- In a prosthetic hand a coil spring jams in a drum and keeps the grip. This pin, carried by the driving wheel, pushes one of the spring's two tangs aside and so frees it.
- Datum: the wheel's underside.
- Wheel: acetal, 4.1 mm thick, with a 2.95 mm hole at 5 mm radius. The hole has a 90° countersink, 4.4 mm wide, on the underside. Nothing may stand out there.
- Tangs: 1 mm wire, centred 2.4 mm to each side of the hole's axis, at heights 4.9 and 11.1 mm. Free travel before contact: about 0.4 mm.
- The drum's floor is at 12.3 mm; the shafts' end play can take 0.2 mm of that.
- Force on a tang: about 10 N, both ways, greased.
- Make 300 a year.

Height decides this pin. It must catch the upper tang, whose wire is centred at 11.1 mm, yet stay off the drum's floor at 12.3 mm. I make it 11.7 mm long: it reaches past the wire's middle and clears the floor by 0.6 mm, or 0.4 mm with the end play taken up.

A plain pin would stand wherever the press left it. This one has a 4 mm head with a 45° cone, which seats in the countersink flush with the wheel's underside and sets the height of the tip.

The shank is 3 mm. That leaves 0.4 mm to each tang and 0.05 mm of interference in the acetal, where a knurl gives extra grip. 10 N on the upper tang, 7 mm above the wheel, bends it to 70 / 2.65 = 26 MPa.

It is turned from 303 bar, which cuts freely and doesn't rust. A 0.2 mm chamfer at the tip lets the spring go on over it.

CAD program (CadQuery, mm):

```python
"""Release dog. Pressed in from under the wheel; its head sets the height of its tip.

The knurl isn't drawn: it runs from z = 1 to z = 4, inside the wheel, and the shank above it stays smooth for the tangs.
"""

import cadquery as cq

DOG_D = 3
DOG_HEAD_D = 4
DOG_RIM = 0.2
RELEASE_DOG_L = 11.7

dog = (
    cq.Workplane("XZ")
    .polyline([
        (0, 0),
        (DOG_HEAD_D / 2, 0),
        (DOG_HEAD_D / 2, DOG_RIM),
        (DOG_D / 2, DOG_RIM + (DOG_HEAD_D - DOG_D) / 2),
        (DOG_D / 2, RELEASE_DOG_L),
        (0, RELEASE_DOG_L),
    ])
    .close()
    .revolve(360, (0, 0), (0, 1))
    .faces(">Z")
    .edges()
    .chamfer(DOG_RIM)
)

result = dog
```
